- Carries circuit boards by their underside through an etching spray.
- Six sit on each carrying shaft, at a pitch of 30 mm. The shaft is titanium, 12 mm in diameter, with a flat 0.8 mm deep along its whole seat.
- Datum: the shaft's axis and the wheel's middle plane. The board's underside runs 15.75 mm above the axis, the same as over the rubber rollers of the line.
- The next shaft is 45 mm away and carries the same wheels, or a rubber roller of their diameter.
- Load: at most a whole board, 1.3 N, on one wheel. If the board jams, the wheel skids under it.
- It must turn with the shaft and keep its place without a screw.
- Ferric chloride at 40 °C, then water.
- 2,520 a year.

At 2,520 a year a mould pays, and PP resists the etchant. The wheel is a disc 31.5 mm across and only 3 mm wide, so it covers little of the board. A long hub keeps it upright on the shaft.

The mould parts in the wheel's middle plane, and hub and bore are drafted by 1° from there. Only the middle 6 mm of the bore is straight. It is 11.9 mm across and grips the 12 mm shaft by 0.05 mm a side, with a matching flat that makes the wheel turn. The rest of the bore opens outward, so the wheel pushes on easily.

The hub is 29 mm long at a pitch of 30. The 1 mm gap leaves room for the gate's stub on the hub's end and takes a feeler gauge when the next wheel is pressed on. Four curved windows pierce the disc.

The model, in build123d:

```python
"""Wheel. Each is pressed on against a feeler gauge laid on the last hub; the middle of the bore grips the shaft and its flat."""

import math
from build123d import *

CUT = Mode.SUBTRACT
GAP = 1  # between one wheel's hub and the next
PRESS = 0.05  # interference of plastic hubs and bushes, a side
EDGE = 0.5
DRAFT = 1  # degrees, on moulded PP
ROLLER_D = 31.5
WHEEL_PITCH = 30
WHEEL_W = 3
WHEEL_HUB = 16.5
WHEEL_SEAT = 6
WHEEL_WINDOW = 4
ROD_D = 12
ROD_FLAT = 0.8
WHEEL_HUB_L = WHEEL_PITCH - GAP  # the gate's vestige on its end, 0.5 high at most, stays clear of the next hub


def block(w, h, z0, z1, mode=Mode.ADD):
    with Locations((0, 0, (z0 + z1) / 2)):
        Box(w, h, abs(z1 - z0), mode=mode)


def profile(*points):
    """Half section (radius, height) of a turned piece."""
    with BuildSketch(Plane.XZ) as section:
        Polygon(*points, align=None)
    return section.sketch


def polar(r, angle):
    return r * math.cos(math.radians(angle)), r * math.sin(math.radians(angle))


end, side, seat, hub, rim, bore = WHEEL_HUB_L / 2, WHEEL_W / 2, WHEEL_SEAT / 2, WHEEL_HUB / 2, ROLLER_D / 2, ROD_D / 2 - PRESS
half = [(rim, side - EDGE), (rim - EDGE, side), (hub + EDGE, side), (hub, side + EDGE), (hub - polar(end - side, DRAFT)[1], end),
        (bore + polar(end - seat, DRAFT)[1], end), (bore, seat)]
with BuildPart() as wheel:
    revolve(profile(*half, *[(r, -z) for r, z in reversed(half)]), Axis.Z)
    with Locations((bore, 0)):
        block(2 * ROD_FLAT, 0.6 * ROD_D, -seat, seat)
    with BuildSketch():
        for start in range(25, 360, 90):
            SlotArc(Edge.make_circle(rim - WHEEL_W - WHEEL_WINDOW / 2, start_angle=start, end_angle=start + 40), WHEEL_WINDOW)
    extrude(amount=WHEEL_W, both=True, mode=CUT)

result = wheel.part
```
